- Lifts a quarter of a 54 g toy quadcopter; turns anticlockwise seen from above.
- Hover thrust 0.13 N at 9,700 rpm, full thrust 0.23 N at 12,500 rpm and 2 mN·m.
- Shaft: plain, 1.0 mm across, standing 7.2 above a gear hub of 3.0 diameter. The top 0.3 is chamfered.
- A parent pushes it on by hand, 60 N at most, and it must stay on in flight.
- Clockwise propellers fly on the same craft and carry one raised dot; two dots mean anticlockwise.
- Room: a guard that reaches in to 41 mm radius, to be cleared by at least 6. Its struts reach up to 23 above the floor at 34 mm radius; the gear's top is at 25.2, and the motor's pinion beside it ends at 25.7.
- Blades hit walls, floors and fingers.
- 200,000 a year.

Lift at low power wants the largest disc, so the radius is 34 mm, 7 mm inside the guard. Two blades are enough. They taper from about 11 mm of chord near the root to 7 mm at the tip, pitched 27° falling to 25°, with a cambered section.

PP suits blades that hit things: it bends and springs back. Spin hardly loads it, at about ½ × 905 × 1309² × 0.034² = 0.9 MPa.

The hub is 9.8 mm high. Its bore guides the shaft at 1.02 mm, then grips at 0.95 mm over the last 2.4 mm. I expect 40 to 50 N to push it on, and that friction at 0.5 mm radius holds ten times the drive torque. A thicker band, 4.6 mm across, carries the blade roots.

Two pips on each blade show its hand. The blades don't overlap in plan, so a two-plate mould opens along the shaft.

The part in CadQuery (millimetres):

```python
"""Propeller CCW, from the foot of its hub: z = 0 is the top of the gear's hub, 25.2 above the floor."""

import math
import cadquery as cq

SHUT_OFF = 3
CUP_FOOT = 13
POST_TOP = 22.3
GEAR_HUB = 2.6
SHAFT_D = 1.0
SHAFT_L = 20
FLANGE_H = 0.3
HAND_PRESS, HAND_GRIP = 0.05, 2.4  # how tight and how long the propeller grips its shaft: 40 to 50 N push it on
END_FLOAT = 0.3
SHAFT_Z = CUP_FOOT - FLANGE_H - END_FLOAT
GEAR_Z = POST_TOP + FLANGE_H
PROP_Z = GEAR_Z + GEAR_HUB
PROP_R, HUB_H, HUB_R, BAND_R, BAND = 34, 9.8, 1.85, 2.3, (5.8, 8.7)
RECESS_R, RECESS_H = 1.35, 1.3
BLADE = [(1.2, 1.1, (3.6, 8.5), (-1.6, 7.9), (-7.5, 2.6)), (12, 1.0, (3.5, 8.4), (-1.4, 8.1), (-6.1, 3.45)),
         (24, 0.85, (3.2, 8.3), (-0.8, 8.15), (-4.7, 4.4)), (35, 0.75, (2.9, 8.2), (-0.3, 8.1), (-3.35, 5.25))]
BLADE_PLAN = [(0.5, 1.5), (3, 4.2), (PROP_R - 0.1, 3.3), (PROP_R - 0.1, -3.8), (8, -7.6), (0.5, -0.9)]  # trims root and tip
PIP_R, PIP_PITCH, BLADE_PIP = 0.55, 1.6, (5.5, 1.0, 8.3)


def lean(degrees):
    return math.tan(math.radians(degrees))


def turned(profile):
    """A body of revolution about Z, from (radius, z) points."""
    return cq.Workplane("XZ").polyline(profile).close().revolve(360, (0, 0, 0), (0, 1, 0))


def pips(way, x, y, top, root):
    """A row along X that tells a rotor's hand: two pips for anticlockwise (way 1), one for clockwise."""
    places = [(x + k * PIP_PITCH, y) for k in range(2 if way > 0 else 1)]
    return cq.Workplane("XY", origin=(0, 0, root)).pushPoints(places).circle(PIP_R).extrude(top - root, taper=10)


def hand_bore(d, reach, deep):
    """A bore from z = 0 up for a plain shaft of d whose full diameter ends at reach. It guides the shaft, and grips only its last HAND_GRIP."""
    guide, grip = d / 2 + 0.01, (d - HAND_PRESS) / 2
    return turned([(0, 0), (guide + 0.12, 0), (guide, 0.3), (guide, reach - HAND_GRIP - 0.2), (grip, reach - HAND_GRIP), (grip, deep), (0, deep)])


def blade_plane(k):
    """The plane of a blade's station; the root's leans, for draft."""
    tilt = lean(SHUT_OFF) * (k == 0)
    return cq.Plane(origin=(BLADE[k][0] + tilt * BAND[1], 0, 0), xDir=(0, 1, 0), normal=(1, 0, tilt))


way = 1

stations = []
for k, (_, thick, lead, shoulder, trail) in enumerate(BLADE):
    back = cq.Edge.makeBezier([cq.Vector(*p) for p in (lead, shoulder, trail)])
    under = []
    for p, t, f in ((lead, 0, 0.7), (shoulder, 0.5, 1.6), (trail, 1, 0.6)):
        along = back.tangentAt(t)
        under.append((p[0] - along.y * thick * f, p[1] + along.x * thick * f))
    under[0] = (under[0][0] - 0.25, under[0][1])
    stations.append(
        cq.Workplane(blade_plane(k))
        .moveTo(*lead)
        .bezier([lead, shoulder, trail])
        .lineTo(*under[2])
        .bezier(under[::-1])
        .close()
        .val()
    )

plan = cq.Workplane("XY").polyline(BLADE_PLAN).close().extrude(HUB_H).edges("|Z and >X").fillet(1.5)
blade = (
    cq.Workplane(obj=cq.Solid.makeLoft(stations))
    .intersect(plan)
    .union(pips(way, *BLADE_PIP, BLADE_PIP[2] - 0.8))
)

hub = turned([(0, 0), (HUB_R, 0), (HUB_R + 0.1, BAND[0] - 1.6), (BAND_R, BAND[0]), (BAND_R, BAND[1]), (2.05, BAND[1] + 0.2), (2.05, HUB_H - 0.2), (1.85, HUB_H),
              (RECESS_R, HUB_H), (RECESS_R - 0.1, HUB_H - RECESS_H), (0, HUB_H - RECESS_H)]).rotate((0, 0, 0), (0, 0, 1), 90)
tip = SHAFT_Z + SHAFT_L - PROP_Z

result = (
    hub
    .union(blade)
    .union(blade.rotate((0, 0, 0), (0, 0, 1), 180))
    .cut(hand_bore(SHAFT_D, tip - 0.3, tip + 0.3))
)
```
